- Half of the upright wall of an open chiller bath. Two identical pieces meet at the middle of the long sides: 4,000 a year.
- Datum: top face of the tank's floor plate, which is 172 × 262 mm with 11 mm corners. The wall stands on its edge and is joined to it watertight.
- Inside, the bath measures 170 × 260 mm.
- The rim lies 198 mm up and must be level: a soft gasket is pressed on it. Liquid overflows at 190 mm.
- Outside is a rigid foam jacket, close at the floor and 1.9 mm clear a side at the rim.
- A bracket 15 mm wide is joined to the middle of the short side, between 23 and 54 mm up, and carries 3.5 N of cooling coil.
- Contents: water or glycol mix of 1.07 kg/L, -20 to +20 °C. Users wipe the bath with mild detergent.

A closed ring of sheet could not come off the press brake, so the wall is split into two U-shaped halves. Split across the middle of the long sides, both halves are the same piece, with two bends each, and the upright seams lie on flat sheet, far from the corners.

Stainless 304 stands up to water, glycol and detergent without a coating, and welds to the floor. The blank is laser cut, which needs no press tool.

Each half is 172 mm wide outside, with legs 131 mm long, and 198 mm high. The corners have 10 mm radius inside, so a cloth reaches into them, and 11 mm outside to match the floor.

The sheet is 1 mm thick. Liquid presses on it with at most 1,070 × 9.81 × 0.19 = 2.0 kPa, at the floor, where the weld holds it and the jacket lies closest. The upper edge is plain and straight, as the gasket's seat.

The part in CadQuery (millimetres):

```python
"""Tank wall."""

import cadquery as cq

SKIN = 1
TANK_W = 170
TANK_L = 260
TANK_H = 198
TANK_R = 10

x, y = TANK_W / 2 + SKIN, TANK_L / 2 + SKIN

inside = (
    cq.Workplane("XY")
    .box(TANK_W, TANK_L / 2, TANK_H, centered=(True, False, False))
    .edges("|Z and >Y")
    .fillet(TANK_R)
)

result = (
    cq.Workplane("XY")
    .box(2 * x, y, TANK_H, centered=(True, False, False))
    .edges("|Z and >Y")
    .fillet(TANK_R + SKIN)
    .cut(inside)
)
```
